Regulated air must be shared between a throttle valve and six hoses. The datum is the valve's top face, on its upright axis. The valve has a 54 mm bore, with an O-ring 54 × 2 in a recess round its mouth, a loose ball seat to be held 13 mm down and a 32 mm passage. Its four M6 tie bolts stand 12 mm proud at (±30, ±30). Hoses leave at 60°, 180° and 300°, by G3/8 at height 26 and G1/8 at 66. A transducer (G1/4) sits at 0°, height 66; a relief valve (G1/4) at 270°, height 32. Air enters at 120°, height 42, by a 64 × 52 mm flange with a 32 mm bore, an O-ring 40 × 2 in a groove in its face, and M5 screws at ±25 across, ±15 up. A burst-disc head closes the top: 53.9 mm spigot, 8 mm long, O-ring 54 × 2, six M6 on a 74 mm circle. Pressure is 3 MPa, at worst 5.3 MPa; air falls to −100 °C. One a year.

All side connections but the relief valve lie at multiples of 60°, so a hexagon gives them flat sealing faces. At 110 mm across flats a face is 63.5 mm wide, within half a millimetre of the inlet flange. The relief valve points at a corner, where I mill a local flat 57 mm from the axis.

The body is turned from 6061-T6, which keeps its toughness in the cold, then milled and drilled. A 54 mm cavity runs from the top down to a 20 mm floor. A 32 mm passage leads on through a 13 mm spigot that holds the ball seat. The 28 mm wall has room for the G3/8 threads, and at 5.3 MPa its hoop stress is under 10 MPa before the ports raise it.

The body is 84 mm high, so the inlet bore, which ends at 58, stays below the burst head's screw holes. At 5.3 MPa that head pulls 14.5 kN, or 2.4 kN a screw.

The model, in CadQuery:

```python
"""Low manifold. Shares the regulated air between the throttle below it and six hoses; the burst head closes its top."""

import math
import cadquery as cq

INCH = 25.4
BAYS = (180, 300, 60)
M5 = (5, 0.8)
M6 = (6, 1)
G1_8, G1_4, G3_8 = (9.728, INCH / 28), (13.157, INCH / 19), (16.662, INCH / 19)
PORT = {G1_8: 10, G1_4: 14.5, G3_8: 14.5}  # depth of a port's full thread
LARGE_BORE = 12  # of the large hose's ends
MAIN_FEED = 32
TIE = 30
CAVITY = 54
SPIGOT_D = 53.9
SPIGOT_H = 13
MANIFOLD_AF, MANIFOLD_H, MANIFOLD_FLOOR = 110, 84, 20
DESCENT_PORT, ATTITUDE_PORT, FEED_PORT, RELIEF_PORT = 26, 66, 42, 32  # heights on the manifold
RELIEF_FLAT, RELIEF_STEP = 57, 18
HEAD_PCD = 74
FEED_WAY = 120
DOWN_BORE = 32
DOWN_BOLT = (25, 15)
UP, DOWN = (0, 0, 1), (0, 0, -1)


def polar(angle, r=1.0, z=0.0):
    return (r * math.cos(math.radians(angle)), r * math.sin(math.radians(angle)), z)


def bay(angle, u=0, v=0, z=0):
    """A place at an angle round the axis: u outward, v across, z up."""
    return cq.Location((0, 0, 0), (0, 0, 1), angle) * cq.Location((u, v, z))


def spot(place):
    return place.toTuple()[0]


def aim(at, axis):
    """The plane at a point whose z lies along axis."""
    return cq.Plane(origin=at, normal=axis)


def corners(x, y):
    return [(x, y), (-x, y), (-x, -y), (x, -y)]


def tap_drill(thread):
    return round(thread[0] - thread[1], 1)


def drilled(at, along, d, depth):
    """A hole; depth is that of its full diameter."""
    return dict(at=at, along=along, d=d, depth=depth)


def tapped(at, along, thread, length, depth=None):
    return dict(drilled(at, along, tap_drill(thread), depth or length + 3 * thread[1]), thread=thread, length=length)


def port(at, along, thread, passage, reach):
    """A tapped port, and the passage that leads on from it."""
    return [tapped(at, along, thread, PORT[thread], PORT[thread] + 2 * thread[1]), drilled(at, along, passage, reach)]


def drill_point(d):
    return d / 2 / math.tan(math.radians(59))


def cut_holes(body, holes):
    """Takes a list of holes out of a part."""
    for hole in holes:
        r, depth = hole["d"] / 2, hole["depth"]
        wall = [(hole["thread"][0] / 2, -2), (hole["thread"][0] / 2, hole["length"]), (r, hole["length"])] if "thread" in hole else [(r, -2)]
        outline = [(0, -2), *wall, (r, depth), (0, depth + drill_point(2 * r))]
        tool = cq.Workplane("XZ").polyline(outline).close().revolve(360, (0, 0, 0), (0, 1, 0))
        body = body.cut(tool.val().moved(cq.Location(aim(hole["at"], hole["along"]))), clean=False)
    return body


def lathe(*runs):
    """A round piece, from runs of (diameter, z)."""
    half = [(d / 2, z) for run in runs for d, z in run]
    return cq.Workplane("XZ").polyline(half).close().revolve(360, (0, 0, 0), (0, 1, 0))


def across_corners(af):
    return af / math.cos(math.radians(30))


SPIGOT_GLAND = (CAVITY + 5, 1.6)  # for an O-ring 54 x 2


def face_port(af, way, z, thread, passage):
    """A port in a face of a hexagon, drilled on to its middle."""
    return port(polar(way, af / 2, z), polar(way, -1), thread, passage, af / 2 - 8)


MANIFOLD_BAR = math.ceil(across_corners(MANIFOLD_AF))
MANIFOLD_OUTSIDE = [(SPIGOT_D - 2, -SPIGOT_H), (SPIGOT_D, 1 - SPIGOT_H), (SPIGOT_D, 0), (MANIFOLD_BAR, 0), (MANIFOLD_BAR, MANIFOLD_H - 3), (MANIFOLD_AF, MANIFOLD_H)]
MANIFOLD_INSIDE = [(SPIGOT_GLAND[0], MANIFOLD_H), (SPIGOT_GLAND[0], MANIFOLD_H - SPIGOT_GLAND[1]), (CAVITY, MANIFOLD_H - SPIGOT_GLAND[1]), (CAVITY, MANIFOLD_FLOOR), (MAIN_FEED, MANIFOLD_FLOOR), (MAIN_FEED, -SPIGOT_H)]
HEAD_BOLTS = [polar(k, HEAD_PCD / 2)[:2] for k in range(30, 360, 60)]
MANIFOLD_HOLES = [
    *[tapped((x, y, 0), UP, M6, 14, 16) for x, y in corners(TIE, TIE)],
    *[tapped((x, y, MANIFOLD_H), DOWN, M6, 15) for x, y in HEAD_BOLTS],
    *[hole for a in BAYS for hole in face_port(MANIFOLD_AF, a, DESCENT_PORT, G3_8, LARGE_BORE) + face_port(MANIFOLD_AF, a, ATTITUDE_PORT, G1_8, 6)],
    *face_port(MANIFOLD_AF, 0, ATTITUDE_PORT, G1_4, 6),
    *face_port(2 * RELIEF_FLAT, 270, RELIEF_PORT, G1_4, 8),
    *[tapped(spot(bay(FEED_WAY, MANIFOLD_AF / 2, y, FEED_PORT + z)), polar(FEED_WAY, -1), M5, 12) for y, z in corners(*DOWN_BOLT)],
]
FEED_BORE, FEED_DEPTH = DOWN_BORE, MANIFOLD_AF / 2 - 15

relief = (
    cq.Workplane("XY")
    .box(MANIFOLD_AF, MANIFOLD_AF, MANIFOLD_H, centered=(True, False, False))
    .translate((0, -RELIEF_FLAT - MANIFOLD_AF, RELIEF_STEP))
)
feed = (
    cq.Workplane(aim(polar(FEED_WAY, MANIFOLD_AF / 2, FEED_PORT), polar(FEED_WAY, -1)))
    .circle(FEED_BORE / 2)
    .extrude(FEED_DEPTH)
)

manifold = (
    cq.Workplane("XY")
    .workplane(offset=-SPIGOT_H)
    .transformed(rotate=(0, 0, 30))
    .polygon(6, across_corners(MANIFOLD_AF))
    .extrude(SPIGOT_H + MANIFOLD_H)
    .intersect(lathe(MANIFOLD_OUTSIDE, MANIFOLD_INSIDE))
    .cut(relief)
    .cut(feed)
)
manifold = cut_holes(manifold, MANIFOLD_HOLES)

result = manifold
```
